Terminal for a single AAA cell in a toy, the same part at both ends of the bay. Positions count from the cell's axis.

- The bay is 10.8 mm wide and reaches 5.4 mm above and below the axis. One upper corner slants from 2.0 mm up at the side wall to 2.2 mm off the axis at the roof.
- At each end the plate drops into a 0.5 mm gap behind two ribs. They stand 8.4 mm apart and are 1.2 mm thick.
- The roof's top is 6.4 mm up, with a slot of 2.3 x 0.7 mm through it at the end wall. A lead is soldered on above.
- The positive end must touch the cell's button, but never a cell put in backwards.
- The negative end centres a coil spring of 3.4 mm inside diameter.
- Up to 0.8 A. 120,000 a year, held without screws.

At 120,000 a year a progressive die is worth having. The plate is 0.3 mm DC01 steel, which solders and bends well, nickel plated against corrosion.

The blank is 9.7 mm square, so it drops into the gap with room all round. Both upper corners are cut by 3.1 mm, although the bay slants at one only; that way the plate fits either end.

One dimple does two jobs. It is 0.7 mm high, 2 mm across the top and 3.4 mm at its foot. At the positive end it meets the button between the ribs. It stands 0.6 mm short of the ribs' front, so the flat end of a reversed cell stops on the ribs and makes no contact. At the negative end its foot centres the spring.

A 2 mm tab goes up through the roof's slot and is bent down on top. That holds the plate and gives 2.2 mm of flat for the solder.

The model, in build123d:

```python
"""Contact plate. As it sits: its tab has come through the box's roof and is bent down on it."""

import math
from build123d import *

CELL = Vector(4.2, 0, 6.4)
BOX_H = 12.8
PLATE_T, PLATE_W, PLATE_H, PLATE_CORNER, PLATE_RADIUS = 0.3, 9.7, 9.7, 3.1, 0.4
TAB_W = 2
TAB_FLAT = 2.2
TAB_KNEE = BOX_H - CELL.Z - PLATE_T
TAB_END = TAB_KNEE + math.pi / 2 * 1.5 * PLATE_T + TAB_FLAT  # before bending
DIMPLE_D, DIMPLE_H = 2, 0.7  # on the negative plate its foot centres the spring
UP = (Align.CENTER, Align.CENTER, Align.MIN)


def both_sides(half):
    """A closed outline, anticlockwise, from its right half."""
    return [*half, *[(-x, y) for x, y in reversed(half) if x]]


def oblong(x0, x1, y0, y1):
    return [(x0, y0), (x1, y0), (x1, y1), (x0, y1)]


def outline(points, plane=Plane.XY):
    return plane * Face(Wire.make_polygon([Vector(*p) for p in points]))


def plate_outline():
    """A contact plate's blank about the cell's axis, with its solder tab up."""
    w, h, tab = PLATE_W / 2, PLATE_H / 2, TAB_W / 2
    return both_sides([(w, -h), (w, h - PLATE_CORNER), (w - PLATE_CORNER, h), (tab, h), (tab, TAB_END)])


def plate_blank():
    r = DIMPLE_D / 2
    with BuildPart() as plate:
        with BuildSketch() as blank:
            Polygon(*plate_outline(), align=None)
            fillet(blank.vertices(), PLATE_RADIUS)
        extrude(amount=PLATE_T)
        with Locations((0, 0, PLATE_T)):
            Cone(r + DIMPLE_H, r, DIMPLE_H, align=UP)
        Cone(r + DIMPLE_H, r, DIMPLE_H, align=UP, mode=Mode.SUBTRACT)
    return plate.part


with BuildPart() as plate:
    add(plate_blank())
    split(bisect_by=Plane.XZ.offset(-TAB_KNEE), keep=Keep.TOP)
    revolve(plate.faces().sort_by(Axis.Y)[-1], Axis((0, TAB_KNEE, 2 * PLATE_T), (1, 0, 0)), 90)
    extrude(outline(oblong(-TAB_W / 2, TAB_W / 2, TAB_KNEE + PLATE_T, TAB_KNEE + 2 * PLATE_T), Plane.XY.offset(2 * PLATE_T)), TAB_FLAT, dir=(0, 0, 1))
    fillet(plate.edges().filter_by(Axis.Y).group_by(Axis.Z)[-1], PLATE_RADIUS)

result = plate.part
```
